An operator sets a gas regulator's outlet pressure by hand with this part, which needs about 0.2 N m at the highest setting and rises 6 mm over six turns. Zero is the top face of the regulator's housing, and the part must land on it when screwed right in; in that position the stem's hexagon, 5.94 mm across flats, stands from 0 to 7.7 mm on the shoulder of its M8x1 thread, and has an M4 thread in its end for a 6 mm long socket screw with a 9 mm washer. Below zero the housing is a hexagon of 19.5 mm over its corners, which should stay covered at the top in every position; a press-in cap, with a head of 20.3 x 2 mm and a spigot of 14.1 x 2.5 mm, has to close the top flush. The lane is 34 mm wide with 57 mm free above the housing, the air is dry, at 5 to 50 °C, and 1,000 a year are wanted.

A web 8 thick joins the knob to its stem through a broached hexagon of 6 across flats. The stem ends 0.3 below the web's top, so the washer clamps the web and not the stem. The web's underside is also the stop that lands on the housing.

Below the web, a skirt of 21 bore hangs 7.5 down and clears the housing's corners by 0.75 a side. Six turns raise it by 6, which leaves 1.5 still covering the housing.

The grip is 25.5 across, with a small step to 24.5 near the top. Two fingers then need 0.2 N m / 0.0255 m = 8 N each, and 4 mm of the lane stay free on either side.

A 14 mm well gives access to the screw and holds the cap's spigot. Over it, a recess of 20.5 x 2 lets the cap's rim lie flush.

Hand loads are small and no gas touches it, so it is turned from 6061-T6 and painted dark grey, on the outside only: a coat of paint in the hexagon would fill its play of 0.03 a side.

CAD program (OpenSCAD, mm):

```openscad
// Knob. The housing's top face, zero in the brief, is at z = 92 here, and the knob is drawn four turns (4 mm) short of landing on it.

$fn = 96;

FINE = 1;
EDGE = 0.3;
REG_TOP = 92;
KNOB_D = 25.5;
KNOB_Z = 88.5;
KNOB_STEP = 112;
CROWN_D = 24.5;
KNOB_TOP = 119.5;
CAP_D = 20.5;
TURNS_IN = 4;
DRIVE_AF = 6;
DRIVE_L = 8;
KNOB_BORE = 21;
WELL_D = 14;
CAP_T = 2;
DRIVE_Z = REG_TOP + TURNS_IN * FINE;
STEP_EDGE = min(EDGE, 0.45 * (KNOB_D - CROWN_D) / 2);  // leaves a flat on the narrow step
eps = 0.01;


module body() {
    rotate_extrude()
        polygon([
            [0, KNOB_Z],
            [KNOB_D / 2 - EDGE, KNOB_Z],
            [KNOB_D / 2, KNOB_Z + EDGE],
            [KNOB_D / 2, KNOB_STEP - STEP_EDGE],
            [KNOB_D / 2 - STEP_EDGE, KNOB_STEP],
            [CROWN_D / 2, KNOB_STEP],
            [CROWN_D / 2, KNOB_TOP - EDGE],
            [CROWN_D / 2 - EDGE, KNOB_TOP],
            [0, KNOB_TOP]
        ]);
}

// Bore from below, with a chamfered mouth.
module bore() {
    rotate_extrude()
        polygon([
            [0, KNOB_Z - eps],
            [KNOB_BORE / 2 + EDGE + eps, KNOB_Z - eps],
            [KNOB_BORE / 2, KNOB_Z + EDGE],
            [KNOB_BORE / 2, DRIVE_Z],
            [0, DRIVE_Z]
        ]);
}

// Well from above, with the seat of the cap at its top.
module well() {
    seat = KNOB_TOP - CAP_T;
    rotate_extrude()
        polygon([
            [0, DRIVE_Z + DRIVE_L],
            [WELL_D / 2, DRIVE_Z + DRIVE_L],
            [WELL_D / 2, seat - EDGE],
            [WELL_D / 2 + EDGE, seat],
            [CAP_D / 2, seat],
            [CAP_D / 2, KNOB_TOP + eps],
            [0, KNOB_TOP + eps]
        ]);
}

// Hexagonal drive, sized across its flats.
module drive() {
    translate([0, 0, DRIVE_Z - eps])
        cylinder(h = DRIVE_L + 2 * eps, r = DRIVE_AF / 2 / cos(30), $fn = 6);
}


difference() {
    body();
    bore();
    well();
    drive();
}
```
